The arm of a stair carrier's flipper holds the tip pulley at a distance from the pivot, outboard of a rubber belt. Datum: the pivot axis and the hub's flange face, z = 0, with z outward. The hub has a 62 mm spigot, 8 mm long, and a 152 mm flange with five M6 threads on a 68 mm radius, one pointing away from the tip. The tip axle's flange, 46 mm across, also lies at z = 0, 413 mm from the pivot. It has three M6 threads on a 17 mm radius, one pointing outward, and must shift 1.5 mm either way to set the belt. The belt's outline has a radius of 120 mm at the pivot and 43 mm at the tip; stay 10 mm inside it, and below z = 25. Loads: 190 N m about the pivot, and a 4.3 kN belt pull toward it at z = -29. Outdoors, with knocks. 120 a year.

The belt pulls 29 mm inboard of the arm, so it bends the arm sideways more than the pivot torque does in its plane. With the section's own centre 5 mm out, that is 4,300 N x 34 mm = 146 N m. Depth counts, so I mill the arm from 18 mm 6061 plate, down to a 4 mm web with ribs 3 to 4 mm wide. Its weakest section, between window and tip, has a modulus of about 1,000 mm³, so it sees some 150 MPa against a yield of 276.

A long window takes out the middle, where little is carried, and crossed ribs tie the flanks beyond it. Pocket corners are 3.2 mm, for a 6 mm cutter. The hub's bore has a 5 mm ring, and its screws sit on the web. The tip stays solid for three slots, 3 mm longer than wide, sunk 10 mm so that screw heads lie below the face.

The model, in build123d:

```python
"""Flipper arm."""

import math
from build123d import *

CLEAR = {3: 3.4, 4: 4.5, 5: 5.5, 6: 6.6, 8: 9, 10: 11}  # ISO 273 clearance holes


def polar(radius, angle):
    return radius * math.cos(math.radians(angle)), radius * math.sin(math.radians(angle))


def circle_of(radius, count, start=0):
    return [polar(radius, start + 360 * k / count) for k in range(count)]


def centres_for(length, r1, r2):
    """The distance between two wheels that a belt of this pitch length spans."""
    c = length / 3
    for _ in range(20):
        a = math.asin((r1 - r2) / c)
        c = (length - r1 * (math.pi + 2 * a) - r2 * (math.pi - 2 * a)) / (2 * math.cos(a))
    return c


BELT_PITCH, BELT_TEETH, ROOT_TEETH, TIP_TEETH = 10, 132, 72, 24
BELT_RADII = [n * BELT_PITCH / (2 * math.pi) for n in (ROOT_TEETH, TIP_TEETH)]
FLIPPER_L = centres_for(BELT_TEETH * BELT_PITCH, *BELT_RADII)
ARM_T = 18
ARM_WEB = 4
ARM_RIB = 4
ARM_POCKET_R = 3.2
ARM_ROOT_R, ARM_SHOULDER, ARM_TIP_R, ARM_BORE, ARM_PAD_X = 90, (43, 94), 28, 62, 372
ARM_WINDOW = ((125, 40), (290, 6.5))  # x and radius of its two ends
ARM_RIBS = [(polar(33, 150), polar(88, 150)), (polar(33, 65), ARM_SHOULDER), (polar(33, 25), (158, 71)), ((158, 71), (ARM_PAD_X + 6, -21))]
ARM_SCREWS, ARM_HOLES = circle_of(68, 5, 36), [(182, 43), (305, 31)]
TIP_SCREWS, TIP_SLIDE, TIP_SINK, TIP_SINK_W = circle_of(17, 3), 3, 10, 12.5


def loop(r1, r2, c, x=0):
    """The outline round two circles, the first at x and the second c further on."""
    a = math.degrees(math.asin((r1 - r2) / c))
    one, two = Vector(x, 0), Vector(x + c, 0)
    p, q, u, v = one + Vector(polar(r1, 90 - a)), two + Vector(polar(r2, 90 - a)), two + Vector(polar(r2, a - 90)), one + Vector(polar(r1, a - 90))
    return Face(Wire([Edge.make_three_point_arc(p, one - Vector(r1, 0), v), Edge.make_line(v, u), Edge.make_three_point_arc(u, two + Vector(r2, 0), q), Edge.make_line(q, p)]))


def arm_outline():
    """A round root, two shoulders, and straight flanks to the round tip."""
    x, y = ARM_SHOULDER
    root = polar(ARM_ROOT_R, math.degrees(math.atan2(y, x) + math.acos(ARM_ROOT_R / math.hypot(x, y))))
    u, v = polar(ARM_TIP_R, math.degrees(math.atan2(y, x - FLIPPER_L) - math.acos(ARM_TIP_R / math.hypot(x - FLIPPER_L, y))))
    with BuildSketch(mode=Mode.PRIVATE) as outline:
        with BuildLine():
            ThreePointArc(root, (-ARM_ROOT_R, 0), (root[0], -root[1]))
            FilletPolyline((root[0], -root[1]), (x, -y), (FLIPPER_L + u, -v), radius=20)
            ThreePointArc((FLIPPER_L + u, -v), (FLIPPER_L + ARM_TIP_R, 0), (FLIPPER_L + u, v))
            FilletPolyline((FLIPPER_L + u, v), (x, y), root, radius=20)
        make_face()
    return outline.face()


def arm_window(grow=0):
    (x1, r1), (x2, r2) = ARM_WINDOW
    return loop(r1 + grow, r2 + grow, x2 - x1, x1)


def arm_pockets():
    """What lies between rim, hub ring, window rim, ribs and the pad at the tip, with the corners that a cutter leaves."""
    r = ARM_POCKET_R
    with BuildSketch(mode=Mode.PRIVATE) as cores:
        add(Face(arm_outline().outer_wire().offset_2d(-ARM_RIB - r)))
        add(arm_window(ARM_RIB - 1 + r), mode=Mode.SUBTRACT)
        Circle(ARM_BORE / 2 + ARM_RIB + 1 + r, mode=Mode.SUBTRACT)
        with Locations((ARM_PAD_X - r, 0)):
            Rectangle(FLIPPER_L, ARM_ROOT_R, align=(Align.MIN, Align.CENTER), mode=Mode.SUBTRACT)
        for (x1, y1), (x2, y2) in ARM_RIBS:
            for way in (-1, 1):
                SlotCenterPoint(((x1 + x2) / 2, way * (y1 + y2) / 2), (x2, way * y2), ARM_RIB + 2 * r, mode=Mode.SUBTRACT)
    return [Face(core.outer_wire().offset_2d(r)) for core in cores.faces() if core.area > 4]


pockets = [Pos(0, 0, ARM_WEB) * pocket for pocket in arm_pockets()]
with BuildPart() as arm:
    extrude(arm_outline(), ARM_T, dir=(0, 0, 1))
    extrude(arm_window(), ARM_T, dir=(0, 0, 1), mode=Mode.SUBTRACT)
    extrude(Sketch(pockets), ARM_T, dir=(0, 0, 1), mode=Mode.SUBTRACT)
    for d, spots in ((ARM_BORE, [(0, 0)]), (CLEAR[6], ARM_SCREWS), (6, [(x, way * y) for x, y in ARM_HOLES for way in (-1, 1)])):
        with Locations(*spots):
            Hole(d / 2)
    for width, depth in ((CLEAR[6], ARM_T), (TIP_SINK_W, TIP_SINK)):  # short slots take up the belt's slack
        with BuildSketch(Plane.XY.offset(ARM_T)):
            with Locations(*[(FLIPPER_L + x, y) for x, y in TIP_SCREWS]):
                SlotCenterToCenter(TIP_SLIDE, width)
        extrude(amount=-depth, mode=Mode.SUBTRACT)

result = arm.part
```
